Inner half of a gearbox that drives one wheel of a classroom robot car; it also holds the motor. Datum: output axis at x = y = 0, inner mounting face at z = 0, z toward the wheel; mm.

- Cover: meets it at z 7, x −31.7 to 12.2, 22.9 wide. Pegs 1.82 x 1.6 at (−20.5, ±8.9); 2 mm tapping screws at (−28.2, ±7.9), tips at z 1.5.
- Output shaft: 5.4, pressing with 40 N.
- Gear pin: diameter 2, x −12, ending at z 1. Its gear: radius 8.8, z 2.5 to 4.3.
- Gear on the shaft: from z 4.6.
- Motor: x −22.75, 20 round, 15 across flats along x, front face z −4.7, boss 6.15.
- Elastic motor strap: legs 9.2 from the motor's axis, eyes 11.6 wide, catching at z −2.4 (front) and 0 (rear).
- M3 bolts: (9.4, ±8.75).
- Greased with silicone grease, which is safe on ABS; indoors; 10,000 a year.

At 10,000 a year, one ABS moulding can be shell, bearing and motor mount together. The shell's walls are 1.35 mm with 0.6 degrees of draft.

The shaft runs in a bore that narrows to 5.52 at the inner face. Its boss rises to z 4.5, which leaves the gear above 0.1 mm of play. Above z 2.4 one side of the boss is cut away, because the gear on the pin sweeps to within 3.2 mm of the shaft's axis. On the 2.4 mm that stay full, 40 N gives 40 / (5.4 x 2.4) = 3.1 MPa.

The motor sits in a pocket that reaches to z −15.2. Six ribs, each 0.04 mm tight, centre it despite at least 0.05 mm of room all round, and a ring at z −4.7 stops its face. Hooks outside the pocket take the strap's eyes. The front pair lies under the floor, so two openings let the mould's core reach their catching faces. Pilot holes of 1.55 mm take the cover's screws.

The model, in build123d:

```python
"""Gear case."""

import math
from build123d import *

BOX_W = 23  # along y, at z = 0
M3_HOLE = 3.2
SIDES = (1, -1)  # +y, -y


def both(*places):
    return [(x, side * y) for x, y in places for side in SIDES]


PITCH = 2.54
BOX_T = 14
BOX_FRONT = 12.3
BOX_REAR = -31.8
BOX_WALL = 1.35
BOX_R = 2.5
BOX_SPLIT, DRAFT, FLOOR_R = BOX_T / 2, 0.6, 0.5
CORNER_R = 0.7
BOLT_X, BOLT_PITCH = 9.4, 17.5
BOLTS, CASE_SCREWS, PEGS = both((BOLT_X, BOLT_PITCH / 2)), both((-28.2, 7.9)), both((-20.5, 8.9))
MODULE = 0.5
STAGES = [(9, 34), (12, 36), (20, 28), (12, 36)]  # pinion, wheel
PIN_X = -MODULE * sum(STAGES[3]) / 2
MOTOR_X = PIN_X - MODULE * sum(STAGES[0]) / 2
PIN_L = 12
BOSS_H = 2.4
END_PLAY = 0.1
LEAD_IN = 0.3
PIN_SEAT = 2.05
GEAR_Z = (2.5, 4.6, 6.8, 9)
SHAFT_BORE = 5.52
MOTOR_Z = -4.7
MOTOR_D = 20
MOTOR_FLAT = 15
MOTOR_BOSS = 6.15
MOTOR_CORNER = 1.5
POCKET_L, POCKET_WALL, POCKET_PLAY, POCKET_DRAFT = 15.2, 1.45, 0.1, 0.8
RIB_R, RIB_CRUSH, RIB_Y, RIB_RAMP = 0.6, 0.04, 4, 1.5  # six crush ribs centre the motor in its pocket
HOOK_Y, HOOK_W, HOOK_OUT, HOOK_H, FRONT_HOOK_Z = 4.4, 2.4, 1.8, 2.2, -2.4
ON_FLOOR = (Align.CENTER, Align.CENTER, Align.MIN)


def block(x, y, z, mode=Mode.ADD):
    """A box between pairs of limits; a single number is a width about zero."""
    spans = [sorted(v) if isinstance(v, tuple) else (-v / 2, v / 2) for v in (x, y, z)]
    with Locations(tuple(low for low, _ in spans)):
        Box(*(high - low for low, high in spans), align=Align.MIN, mode=mode)


def rounds(places, d, z, mode=Mode.ADD):
    with Locations(*[(x, y, min(z)) for x, y in places]):
        Cylinder(d / 2, abs(z[1] - z[0]), align=ON_FLOOR, mode=mode)


def grid(nx, ny, at=(0, 0), pitch=PITCH, pitch_y=None):
    return [(at[0] + (i - (nx - 1) / 2) * pitch, at[1] + (k - (ny - 1) / 2) * (pitch_y or pitch)) for i in range(nx) for k in range(ny)]


def sharp_edges(part, inside=True):
    """The inside corners of a part, or its outside ones, that are not rounded yet."""
    faces, found = {}, []
    for face in part.faces():
        for edge in face.edges():
            faces.setdefault(edge, []).append(face)
    for edge, pair in faces.items():
        at = edge.position_at(0.5)
        across = pair[0].normal_at(at) - pair[-1].normal_at(at)
        if across.length > 0.5 and part.is_inside(at + across * 0.02) == inside:
            found.append(edge)
    return found


def lead_ins(places, d, mouth, way):
    """A chamfer at the mouth of each hole; way is the sign of z from there inward."""
    with Locations(*[(x, y, min(mouth, mouth + way * LEAD_IN)) for x, y in places]):
        Cone(*(d / 2 + LEAD_IN, d / 2)[::way], LEAD_IN, align=ON_FLOOR, mode=Mode.SUBTRACT)


def box_outline(z, inset=0):
    with BuildSketch(Plane.XY.offset(z)) as plan:
        with Locations(((BOX_FRONT + BOX_REAR) / 2, 0)):
            RectangleRounded(BOX_FRONT - BOX_REAR - 2 * inset, BOX_W - 2 * inset, BOX_R - inset * 0.6)
    return plan.sketch


def bosses(places, d, floor, top, mode=Mode.ADD):
    """Drafted bosses that narrow from floor to top."""
    height = abs(top - floor)
    radii = (d / 2 + height * math.tan(math.radians(DRAFT)), d / 2)
    with Locations(*[(x, y, min(floor, top)) for x, y in places]):
        Cone(*(radii if top > floor else radii[::-1]), height, align=ON_FLOOR, mode=mode)


def cored(places, d, mouth, end):
    """Drafted holes that narrow to d at their end."""
    bosses(places, d, mouth, end, Mode.SUBTRACT)


def hook_windows():
    """Openings in the floor through which the front hooks are moulded."""
    wall = MOTOR_X + MOTOR_FLAT / 2 + POCKET_WALL
    with BuildPart() as windows:
        with BuildSketch(Plane.XY.offset(FRONT_HOOK_Z)):
            with Locations(*both((wall - 0.1, HOOK_Y))):
                Rectangle(HOOK_OUT + 0.3, HOOK_W + 0.3, align=(Align.MIN, Align.CENTER))
        extrude(amount=BOX_WALL - FRONT_HOOK_Z, taper=-3)
    return windows.part


def motor_section(more, z):
    with BuildSketch(Plane.XY.offset(z)) as section:
        with Locations((MOTOR_X, 0)):
            Circle(MOTOR_D / 2 + more)
            Rectangle(MOTOR_FLAT + 2 * more, 2 * MOTOR_D, mode=Mode.INTERSECT)
        fillet([v for v in section.vertices() if abs(v.Y) > 1], MOTOR_CORNER + more)
    return section.sketch


with BuildPart() as pocket:
    block(100, 100, (0, 1))
    extrude(motor_section(POCKET_WALL, 0), -POCKET_L, taper=POCKET_DRAFT)
    fillet(sharp_edges(pocket.part), CORNER_R)
    extrude(box_outline(0), -POCKET_L, taper=DRAFT, mode=Mode.INTERSECT)
with BuildPart() as room:  # for the motor, round its seat
    extrude(motor_section(POCKET_PLAY / 2, 0), -POCKET_L, taper=-POCKET_DRAFT)
    bosses([(MOTOR_X, 0)], 9, 0, MOTOR_Z, Mode.SUBTRACT)
    fillet(room.edges().group_by(Axis.Z)[-1], CORNER_R)
with BuildPart() as case:
    extrude(box_outline(0), BOX_SPLIT, taper=DRAFT)
    extrude(box_outline(BOX_WALL, BOX_WALL), BOX_SPLIT, taper=-DRAFT, mode=Mode.SUBTRACT)
    bosses(BOLTS, 5, BOX_WALL, BOX_SPLIT)
    bosses(CASE_SCREWS, 6, BOX_WALL, BOX_SPLIT)
    bosses(PEGS, 4, BOX_WALL, BOX_SPLIT)
    rounds([(PIN_X, 0)], 4.2, (BOX_WALL, BOSS_H))
    bosses([(0, 0)], 8.2, BOX_WALL, GEAR_Z[1] - END_PLAY)
    fillet([edge for edge in sharp_edges(case.part) if edge.center().Z > BOX_WALL + 1], CORNER_R)
    fillet(sharp_edges(case.part), FLOOR_R)
    block((-4.5, -1), 9, (BOSS_H, GEAR_Z[1]), Mode.SUBTRACT)  # the first gear passes here
    # Motor pocket, seat and strap hooks
    add(pocket.part)
    for way, catch in ((1, FRONT_HOOK_Z), (-1, 0)):
        wall = MOTOR_X + way * (MOTOR_FLAT / 2 + POCKET_WALL)
        with BuildSketch(Plane.XZ.offset(HOOK_Y), Plane.XZ.offset(-HOOK_Y)):
            ramp = [(wall - way * 0.5, catch), (wall + way * HOOK_OUT, catch), (wall + way * HOOK_OUT, catch - 0.8), (wall - way * 0.5, catch - HOOK_H)]
            Polygon(*ramp[::-way], align=None)
        extrude(amount=HOOK_W / 2, both=True)
    add(room.part, mode=Mode.SUBTRACT)
    sunk = RIB_R - RIB_CRUSH
    ribs = grid(2, 2, (MOTOR_X, 0), MOTOR_FLAT + 2 * sunk, 2 * RIB_Y) + both((MOTOR_X, MOTOR_D / 2 + sunk))
    rounds(ribs, 2 * RIB_R, (RIB_RAMP - POCKET_L, 0))
    with Locations(*[(x, y, -POCKET_L) for x, y in ribs]):
        Cone(RIB_R / 2, RIB_R, RIB_RAMP, align=ON_FLOOR)
    add(hook_windows(), mode=Mode.SUBTRACT)
    cored([(MOTOR_X, 0)], MOTOR_BOSS + POCKET_PLAY, BOX_WALL, MOTOR_Z)
    cored([(0, 0)], SHAFT_BORE, BOX_SPLIT, 0)
    rounds([(PIN_X, 0)], PIN_SEAT, ((BOX_T - PIN_L) / 2 - END_PLAY, BOSS_H), Mode.SUBTRACT)
    cored(BOLTS, M3_HOLE, BOX_SPLIT, 0)
    cored(CASE_SCREWS, 1.55, BOX_SPLIT, 1)
    cored(PEGS, 1.85, BOX_SPLIT, BOX_SPLIT - 4)
    lead_ins([(MOTOR_X, 0)], MOTOR_BOSS + POCKET_PLAY, MOTOR_Z, 1)
    lead_ins([(0, 0)], SHAFT_BORE + 0.1, GEAR_Z[1] - END_PLAY, -1)
    lead_ins([(PIN_X, 0)], PIN_SEAT, BOSS_H, -1)
    lead_ins(PEGS, 1.95, BOX_SPLIT, -1)

result = case.part
```
